When a robot's elbow overruns its range, a metal lug swings against a fixed stop, and this part cushions the blow from either side. The stop's core is a steel block 37.8 × 13.8 mm with 6 mm corners, standing 40 mm above its seat; two screws 12 mm either side of its centre hold it down, each with a 16 mm washer on its top. From the same centre, the lugs come to rest flat at 29 mm to either side along the block's length, touching from 3 mm above the seat to at least 32, while a drum turns past 12 mm away on one long side. A full-speed overrun brings about 80 J, and the drive and the arm's weight can then press with 11 kN; there is coolant mist and weld dust, a fitter must be able to replace the part, and 300 are needed a year.

Both ends need a cushion, so one sleeve round the block does the work of two pads and needs no glue. It is sawn from polyurethane bar (TPU, 90 Shore A) and its window is milled; 300 a year don't call for a mould.

The outside is 58 mm long, which puts the end faces at 29 mm and leaves about 10 mm of polyurethane in front of the steel. If that gives 5 mm, 80 J means a mean force of 16 kN. Where the drive and the arm's weight press on through those 5 mm, their 11 kN comes on top and makes it 27 kN; this is to be tested.

The width of 20 mm leaves 2 mm to the drum. The window is 37.4 × 13.4 mm, 0.4 smaller than the block each way, so the sleeve is stretched on and grips. At 40 mm it is as tall as the block, and the washers, 1.1 mm wider than the block on each side, keep it from climbing off.

The part in CadQuery (millimetres):

```python
"""J3 buffer. A sleeve with thick ends, stretched over its block and kept on by the screws' washers."""

import cadquery as cq

J3_BUFFER_SIZE = (58, 20, 40)
J3_STOP_SIZE = (38, 14, 6)
J3_STOP_PLAY = 0.2

BUFFER_CORNER = 3
J3_BUFFER_GRIP = 0.4

length, width, r = J3_STOP_SIZE
less = J3_STOP_PLAY + J3_BUFFER_GRIP

w, h, tall = J3_BUFFER_SIZE
hole = (
    cq.Workplane("XY")
    .rect(length - less, width - less)
    .extrude(tall)
    .edges("|Z")
    .fillet(r)
)
result = (
    cq.Workplane("XY")
    .rect(w, h)
    .extrude(tall)
    .edges("|Z")
    .fillet(BUFFER_CORNER)
    .cut(hole)
)
```
